- Lifts a cage's spring tongue off the latch post of an optical module when the handle is swung open.
- Positions in mm: x from the module's rear, z from its label face, y from centre.
- Runs on a flat bed at z 8.0, in a track 5.2 wide; under the track's edges there is room out to y ±3.3 and up to z 9.4, ending at x 48.3.
- Post: 2.6 wide, front face x 45, top z 9.2. The tongue must rise 0.3 above it.
- A cam bar pushes at x 55.45, z 9.5 to 10.4, for 2.0 rearward; its cranks are 3.7 apart and need the space ahead of x 53.5 at rest.
- Cage mouth at x 47.5.
- Return spring 1.9 diameter, x 48.5 to 54.8, axis z 7.85, up to 5 N.
- Tongue load about 5 N.
- Yearly need 200,000, no machining.

Loads are a few newtons and the shape is all steps and ramps, so a small zinc die casting, nickel plated, does it. It is parted at the sole. The spring's axis lies below the sole, so the pocket only narrows upwards and draws without a slide.

Two wedges, each 1 wide and 3 apart, leave 0.2 either side of the post. They rise to a shelf at z 9.5. The back, up at the cam's height, starts from x 49.7, so after the full 2.0 it is still ahead of the cage mouth.

Wings out to y ±3.1 run under the track's edges and keep the slider down. Their rear ends, at x 50.5, meet the stop after 2.2, which leaves 0.2 beyond the working stroke.

The front narrows to a tongue 3.5 wide that fits between the cranks. It leaves them at full stroke, so 0.35 chamfers lead it back in.

The part in FreeCAD (millimetres):

```python
"""Latch slider."""

import FreeCAD as App
import Part
from FreeCAD import Vector

HEIGHT = 8.55
POST_X = 45
POST_H = 0.65
PLAY = 0.1
NOSE_Z = (-0.3, 10.45)
FRONT = 56.6
BLOCK_X = 48.4
DECK = 7.8
PAD_TOP = 9.4
PAD_Y = 3.3
RAIL_Z = 8
LEAD_IN = 0.2
PIVOT_X = 55.2
PIVOT_Z = 8.65
CAM_X = (55.45, 56.8)
CAM_Z = (9.5, 10.4)
SLIDER_W, TONGUE_W, TONGUE_LEAD, SHOULDER_X, RAMP_X = 5, 3.5, 0.35, 53.5, (49.7, 50.6)
WEDGE_X, WEDGE_W = (46.5, 47.6), 1
SHELF_Z = HEIGHT + POST_H + 0.3  # the wedges lift the cage's tongue clear of the post
STROKE = CAM_X[0] - PIVOT_X + CAM_Z[1] - PIVOT_Z
SPRING_D = 1.9
SPRING_X = (48.5, 54.8)
SPRING_Z = 7.85
SIDES = (-1, 1)


def span(u, v, z, radius, both=False):
    """A block with rounded corners between three pairs of limits; with both, also its twin at -v."""
    block = Part.makeBox(u[1] - u[0], v[1] - v[0], z[1] - z[0], Vector(u[0], v[0], z[0]))
    block = block.makeFillet(radius, [e for e in block.Edges if e.BoundBox.ZLength > 0.01])
    if both:
        return [block, block.mirror(Vector(0, 0, 0), Vector(0, 1, 0))]
    return [block]


def across(width, middle=0):
    return middle - width / 2, middle + width / 2


def nearest_edge(shape, point):
    return min(shape.Edges, key=lambda e: e.CenterOfMass.distanceToPoint(point))


# Wedges, shelf and raised back in one profile; notches for the latch post and the cam bar's cranks
corners = [
    (WEDGE_X[0], RAIL_Z, 0),
    (CAM_X[0], RAIL_Z, 0),
    (CAM_X[0], CAM_Z[1], 0.2),
    (RAMP_X[1], CAM_Z[1], 0.8),
    (RAMP_X[0], SHELF_Z, 0.4),
    (WEDGE_X[1], SHELF_Z, 0.3),
    (WEDGE_X[0], HEIGHT - 0.25, 0.3),
]
points = [Vector(x, SLIDER_W / 2, z) for x, z, radius in corners]
profile = Part.Face(Part.makePolygon(points + points[:1]))
slider = profile.extrude(Vector(0, -SLIDER_W, 0))
for x, z, radius in corners:
    if radius:
        slider = slider.makeFillet(radius, [nearest_edge(slider, Vector(x, 0, z))])
top_edges = [
    e for e in slider.Edges
    if e.BoundBox.ZMin > CAM_Z[1] - 0.01 and e.BoundBox.XLength > 1
]
slider = slider.makeFillet(0.15, top_edges)

notch_z = (DECK, CAM_Z[1])
slider = slider.cut(
    span((POST_X, WEDGE_X[1] + 0.1), across(SLIDER_W - 2 * WEDGE_W), notch_z, 0.2)
    + span((SHOULDER_X, FRONT), (TONGUE_W / 2, SLIDER_W), notch_z, 0.15, both=True)
)

# Lead-in that guides the tongue back between the cranks as the handle shuts
for side in SIDES:
    x, y = CAM_X[0], side * TONGUE_W / 2
    diamond = Part.makePolygon([
        Vector(x + TONGUE_LEAD, y, DECK),
        Vector(x, y + TONGUE_LEAD, DECK),
        Vector(x - TONGUE_LEAD, y, DECK),
        Vector(x, y - TONGUE_LEAD, DECK),
        Vector(x + TONGUE_LEAD, y, DECK),
    ])
    slider = slider.cut(Part.Face(diamond).extrude(Vector(0, 0, NOSE_Z[1] - DECK)))

# Wings that run under the track's edges and end the stroke, and the spring's pocket with its lead-in
slider = slider.fuse(
    span(
        (BLOCK_X + STROKE + PLAY, SHOULDER_X),
        (SLIDER_W / 2 - 0.4, PAD_Y - 0.2),
        (RAIL_Z, PAD_TOP - 1.5 * PLAY),
        0.2,
        both=True,
    )
)
pocket = Part.makeCylinder(
    SPRING_D / 2 + PLAY,
    SPRING_X[1] - SPRING_X[0] + PLAY,
    Vector(SPRING_X[1], 0, SPRING_Z),
    Vector(-1, 0, 0),
)
slider = slider.cut(pocket).removeSplitter()
slider = slider.makeChamfer(LEAD_IN, [nearest_edge(slider, Vector(SPRING_X[1], 0, RAIL_Z))])

result = slider
Part.show(result)
```
